- One plate of a pair that carries the lifting digging head of a tracked dredging robot. Two pairs per robot, 160 plates a year.
- Datum: the pivot axis, horizontal and across the machine. The pivot bolt is 19.92 mm in diameter.
- The plate is fixed to the front face of a chassis cross member with a 4 mm web. That face is vertical, 70 mm behind the axis, and flat from 56 mm below the axis to 111 mm above it. Beyond that the web bends into its flanges.
- Between the two plates of a pair, 30 mm apart, swings an eye 29 mm wide.
- Worst load on one plate: 3.5 kN rearward, with 1.2 kN up or down.
- Works under water in gritty sludge. The two holes of a pair must line up.

The web is only 4 mm thick, so a push of 3.5 kN a third of the way up would bend it if the lug had a short foot. I let the foot run 163 mm, nearly from flange to flange, and stop it 2 mm short of each bend. From there the outline tapers straight to a 28 mm radius round the pin.

The plate is 8 mm 304, cut by laser: no tooling, and no coating for the grit to strip. Bearing pressure in the hole is 3500 / (20 × 8) = 22 MPa. The vertical 1.2 kN on its 70 mm lever adds about 2 MPa at the foot.

Welding would pull two finished holes out of line. So the hole is cut 2 mm small, at 18 mm, and each pair is core-drilled together to 19.7 mm and then reamed to 20 mm once it is welded on. A hole cut at the full 20 mm would leave nothing to ream.

The model, in build123d:

```python
"""Pivot lug."""

from functools import cache
from math import atan2, radians, sqrt, tan
from build123d import *

BEND_R = {2: 2, 3: 4, 4: 5}  # inside radius by thickness, 304 on the brake
CROSS_XS = (-235, 260)
CROSS_T = 4
CROSS_Z = 150
SILL = (30, 15)
FLOOR_Z = 350
PIVOT = (330, 215)
PIN_D = 20
REAM_STOCK = 2  # on the hole's diameter: each pair is core-drilled and reamed to PIN_D together, once it is welded on
CLEVIS_T = 8
CUT = Mode.SUBTRACT


def hull(circles, points=()):
    """The taut outline round circles (x, y, r) and points."""
    discs = [(Vector(x, y), r) for x, y, r in circles] + [(Vector(p), 0) for p in points]
    ends = []
    for a, ra in discs:
        for b, rb in discs:
            if (b - a).length > abs(ra - rb):
                along, lean = (b - a).normalized(), (ra - rb) / (b - a).length
                out = along * lean + Vector(along.Y, -along.X) * sqrt(1 - lean ** 2)
                if all((c - a).dot(out) + r <= ra + 1e-6 for c, r in discs):
                    ends.append((atan2(out.Y, out.X), a + out * ra, b + out * rb))
    corners = [p for _, a, b in sorted(ends, key=lambda e: e[0]) for p in (a, b)]
    with BuildSketch() as sketch:
        Polygon(*[p for p, q in zip(corners, corners[1:] + corners[:1]) if (p - q).length > 1e-6], align=None)
        for x, y, r in circles:
            with Locations((x, y)):
                Circle(r)
    return sketch.sketch


def setback(angle, t):
    """From a bend's outer corner to the end of the flat."""
    return (BEND_R[t] + t) * tan(radians(abs(angle)) / 2)


def clevis_plate(shape):
    """A lug with its pin hole at the origin, drawn in side view: X forward, Y up, Z along the pivot axis."""
    with BuildPart() as plate:
        with BuildSketch():
            add(shape)
            Circle((PIN_D - REAM_STOCK) / 2, mode=CUT)
        extrude(amount=CLEVIS_T / 2, both=True)
    return plate.part


@cache
def make_pivot_lug():
    """It reaches from flange to flange, so that the head's push doesn't bend the web."""
    land = setback(90, CROSS_T) + 2
    return clevis_plate(hull([(0, 0, 28)], [(CROSS_XS[1] - PIVOT[0], z - PIVOT[1]) for z in (CROSS_Z + land, FLOOR_Z - SILL[1] - land)]))


result = make_pivot_lug()
```
